A robot backs up to its charging dock, where a spring finger must find this contact. The robot carries two, one above the other, which makes 8,000 a year.

Requirements, with radii from the robot's upright turning axis:
- Carries 6 A at 29.2 V from a finger with 10 mm of travel, though the robot may stand 45 mm off to either side and slightly turned.
- Lies on a plastic bed of radius 219.5, 128 mm long and 16 mm high.
- The bed has a round hole of 7.9 mm and an equally high slot, 80 mm apart. Both end inside on flat seats 208.5 mm from the axis.
- Inside, a ring terminal for M4 and a washer 12 mm across connect the lead. The joint must not loosen as plastic creeps.
- Nothing beyond radius 226.
- Mop water and rubbing fingers; no hole in the face that the finger touches.

The finger wants a long, smooth strip that keeps its distance as the robot turns. I therefore curve it about the turning axis: outer radius 222.5, 3 mm thick, about 120 mm long and 9 mm high. That covers 45 mm to each side with room to spare.

The strip and two bosses are forged in one from brass CW617N and nickel plated, because bare brass tarnishes in the wet. The sides lean 3 degrees and the bosses 2, so the forging leaves its dies. The rim of the outer face and the roots of the bosses have a radius of 0.5 mm: brass won't fill a sharp rim, the dies wear fast at sharp roots, and a sharp rim catches mops and scratches hands. The bosses are 6.6 mm across at the tip. At 7.4 mm they would have only 0.25 mm round them in the bed's hole, and their roots would foul its mouth. 6.6 mm leaves 0.65 mm, enough to clear the roots, and 1.3 mm of brass round the M4 thread. The bed stays as it is: a chamfer at the hole's mouth would show past the strip and let mop water in.

The bosses pass through the bed. They end at 208.2, which is 0.3 mm proud of the plastic, so that washer, terminal and brass are clamped metal to metal. 0.1 mm wouldn't make that sure: forging and moulding together can scatter by 0.2 mm or more, and where the plastic stands higher, the washer bears on it and the joint loosens as it creeps. The bosses are forged 0.5 mm longer and milled to length when they are drilled. Then creep can't loosen the joint. The contact keeps 0.3 mm of play on its bed, which the finger presses out. Each boss has a blind M4 thread 6.2 mm deep. The drill stops more than 2 mm short of the outer face, which stays whole.

The part in CadQuery (millimetres):

```python
"""Dock contact."""

import math
import cadquery as cq

CONTACT_L = 122
CONTACT_W = 10
CONTACT_X = 222.5
CONTACT_PITCH = 80
CONTACT_SEAT = 208.2  # the bosses are forged 0.5 longer and milled to this, 0.3 proud of the plastic
CONTACT_BOSS = 6.6
CONTACT_R = 0.5  # of the outer face's rim and the bosses' roots
CONTACT_THREAD = (6.2, 7.4)


def peg(at, way, length, d, draft=0.5):
    """A boss, pin or hole from at along way, which widens by its draft."""
    far = d / 2 + length * math.tan(math.radians(draft))
    return cq.Workplane(obj=cq.Solid.makeCone(d / 2, far, length, cq.Vector(*at), cq.Vector(*way)))


def tapped_hole(at, d, pitch, thread, depth):
    """Blind, along x from at, and ending in the drill's point."""
    r = (d - pitch) / 2
    profile = [(0, 0), (0, d / 2), (thread, d / 2), (thread, r), (depth, r), (depth + r * math.tan(math.radians(31)), 0)]
    return cq.Workplane("XY", origin=at).polyline(profile).close().revolve(360, (0, 0, 0), (1, 0, 0))


def rounded(width, height, r):
    return cq.Sketch().rect(width, height).vertices().fillet(r)


def pad(x, width, height, r, length, draft=1.0):
    """A rounded block from x inwards, which widens by its draft."""
    r = min(r, min(width, height) / 2 - 0.05)
    grow = length * math.tan(math.radians(draft))
    wide = rounded(width + 2 * grow, height + 2 * grow, r + grow)
    narrow = rounded(width, height, r).moved(cq.Location(cq.Vector(0, 0, length)))
    return cq.Workplane("YZ", origin=(x - length, 0, 0)).placeSketch(wide, narrow).loft()


def drum(r):
    # Turned, so that the cylinders' seams lie away from the strip
    return cq.Workplane("XY").cylinder(20, r).rotate((0, 0, 0), (0, 0, 1), 180)


def contact_forging():
    contact = (
        pad(CONTACT_X + 1, CONTACT_L - 2, CONTACT_W - 1.6, 4.2, 16, 3)
        .intersect(drum(CONTACT_X))
        .cut(drum(CONTACT_X - 3))
    )
    for y in (-CONTACT_PITCH / 2, CONTACT_PITCH / 2):
        contact = contact.union(peg((CONTACT_SEAT, y, 0), (1, 0, 0), 8.6, CONTACT_BOSS, 2))

    def rim_or_root(e):
        middle = e.positionAt(0.5)
        radius = math.hypot(middle.x, middle.y)  # from the robot's turning axis
        rim = radius > CONTACT_X - 0.01
        root = radius > CONTACT_X - 3.01 and abs(abs(middle.y) - CONTACT_PITCH / 2) < CONTACT_BOSS
        return rim or root

    return contact.edges().filter(rim_or_root).fillet(CONTACT_R)


contact = contact_forging()
for s in (-1, 1):
    contact = contact.cut(tapped_hole((CONTACT_SEAT, s * CONTACT_PITCH / 2, 0), 4, 0.7, *CONTACT_THREAD))

result = contact
```
